Two struts, one each side of the shin, link a powered ankle joint to a calf cuff. Each must be stiff fore and aft, yet let the ankle roll sideways.

Heights are from the ankle axis; y points to the heel.
- Ankle housing, inside: M4 threads at y ±7.5, height 25, and y 0, height 52. Its cheeks end at height 18.
- Bridge, outside, 5 mm further out: M5 screws in 7 mm sleeves at (9, 230) and (−3, 208), reamed with the bridge.
- Straps 16 × 1 mm loop round the front and rear edges, in two rows 20 mm apart. The top row is at 320 and can drop 40 mm.
- A cuff shell with a 14 mm wide back screws on between the straps with M3, midway between rows.
- Sensor box: M3 screws at heights 111 and 133.
- Load: the straps put 242 N fore and aft and 232 N inward at height 310; the ankle answers the 242 N. With the straps 40 mm lower, the same ankle torque makes it 278 N fore and aft and 266 N inward.

40 a year.

A flat bar on edge suits two opposite demands: its width resists push-off and its thickness sets the roll. The strut is 34 mm wide, and 5 mm thick to fill the space between housing and bridge.

From 66 to 178 mm up it is thinned to 3 mm, equally from both faces, with 4 mm radii at the ends. That makes this stretch 4.6 times softer sideways. Fore and aft, with the straps at their lowest, 278 N × 178 mm = 49 N·m on 578 mm³ gives only 86 MPa.

Four rows of slots, 17.5 × 4 mm, give three strap positions. They leave 6 mm bars at the edges and a 14 mm land for the shell, 12 mm of it flat, with three M3 threads. At the lowest slot the inward pull is worst with the straps at their highest: 232 × 57 = 13 N·m on 103 mm³, or 128 MPa before the slot's ends raise it. The slots therefore have round ends, and this is the place to fatigue test.

Square edges on the bars would chafe through the straps. The slots' rims, and the strut's long edges from the waist to just above the top slots, are therefore rounded to 1 mm, which accounts for 6 of the 128 MPa. The slots are only 1.5 mm longer than the straps are wide, so that the rounded rims of neighbouring rows stay 0.5 mm apart.

It is milled from 7075 plate, so no loaded edge is left laser cut.

CAD program (CadQuery, mm):

```python
"""Shank strut, lying flat: x points to the heel, y is the height above the ankle axis, and z runs through the thickness."""

import cadquery as cq

FORK_TOP = 18
DOWEL_D = 7
STRUT_W, STRUT_T, STRUT_TOP = 34, 5, 334
STRUT_WAIST_T, STRUT_WAIST_SPAN, STRUT_WAIST_R = 3, (62, 182), 4  # thinned from both faces, so that the ankle can still roll
STRUT_SCREWS = [(-7.5, 25), (7.5, 25), (0, 52)]
BRIDGE_Z = 238
BRIDGE_SCREWS = [(9, -8), (-3, -30)]  # from the bridge's top
STRAP_W = 16
SLOT_ROWS = (260, 280, 300, 320)
STRAP_BAR = 6
STRAP_SLOT_W = 4
STRAP_SLOT_L = STRAP_W + 1.5  # leaves the rounded rims of neighbouring rows 0.5 apart
STRAP_EDGE_R = 1  # on every edge that a strap bends round
SHELL_PITCH = SLOT_ROWS[1] - SLOT_ROWS[0]
SHELL_THREADS = [(0, z + SHELL_PITCH / 2) for z in SLOT_ROWS[:-1]]  # two of them take the shell at each height of the straps
BOX_Z = 122
BOX_SCREW_PITCH = 22
SIDES = (1, -1)
M3_HOLE = 3.4
M4_HOLE = 4.5
LEAD_IN = 0.3


def strut(outline, thickness, seats):
    """A flat piece with reamed seats (x, y, d). Each has a lead-in on both faces, as either may lie outward."""
    body = cq.Workplane("XY").placeSketch(outline).extrude(thickness)
    for x, y, d in seats:
        body = body.cut(cq.Workplane("XY", origin=(x, y, 0)).circle(d / 2).extrude(thickness))
    return body.edges("%CIRCLE").filter(lambda e: e.IsClosed()).chamfer(LEAD_IN)


def shank_strut_outline():
    return (
        cq.Sketch()
        .push([(0, (FORK_TOP + STRUT_TOP) / 2)])
        .rect(STRUT_W, STRUT_TOP - FORK_TOP)
        .reset()
        .vertices()
        .fillet(3)
    )


def strap_slots():
    x = STRUT_W / 2 - STRAP_BAR - STRAP_SLOT_W / 2
    return (
        cq.Workplane("XY")
        .pushPoints([(s * x, z) for z in SLOT_ROWS for s in SIDES])
        .slot2D(STRAP_SLOT_L, STRAP_SLOT_W, 90)
        .extrude(STRUT_T)
    )


def box_screws():
    return pair((0, BOX_Z), 0, BOX_SCREW_PITCH)


def shank_strut_seats():
    return [(y, BRIDGE_Z + z, DOWEL_D) for y, z in BRIDGE_SCREWS]


def pair(at, dx, dy):
    return [(at[0] + s * dx / 2, at[1] + s * dy / 2) for s in SIDES]


low, high = STRUT_WAIST_SPAN

# the bars' outer edges, rounded from the waist to above the top slots
bars_start = high - STRUT_WAIST_R / 2
bars_length = SLOT_ROWS[-1] + SHELL_PITCH / 2 - bars_start
bars_plane = cq.Workplane("ZX", origin=(0, bars_start, STRUT_T / 2))
bars = bars_plane.rect(STRUT_T, STRUT_W).extrude(bars_length).edges("|Y").fillet(STRAP_EDGE_R)
bar_edges = bars_plane.rect(2 * STRUT_T, 2 * STRUT_W).extrude(bars_length, combine=False).cut(bars)

waist = (
    cq.Workplane("YZ", origin=(-STRUT_W, (low + high) / 2, STRUT_T / 2))
    .rarray(1, STRUT_WAIST_T + 3 * STRUT_WAIST_R, 1, 2)
    .rect(high - low, 3 * STRUT_WAIST_R)
    .extrude(2 * STRUT_W)
    .edges("|X")
    .fillet(STRUT_WAIST_R)
)

part = (
    strut(shank_strut_outline(), STRUT_T, shank_strut_seats())
    .cut(bar_edges)
    .cut(waist)
    .cut(strap_slots())
    # the slots' straight edges; the radius follows each rim round its ends
    .edges("|Y")
    .filter(lambda e: abs(e.Center().x) < (STRUT_W - STRAP_BAR) / 2)
    .fillet(STRAP_EDGE_R)
)
for spots, d in ((STRUT_SCREWS, M4_HOLE), (box_screws(), M3_HOLE), (SHELL_THREADS, 3)):
    part = part.cut(cq.Workplane("XY").pushPoints(spots).circle(d / 2).extrude(STRUT_T))

result = part
```
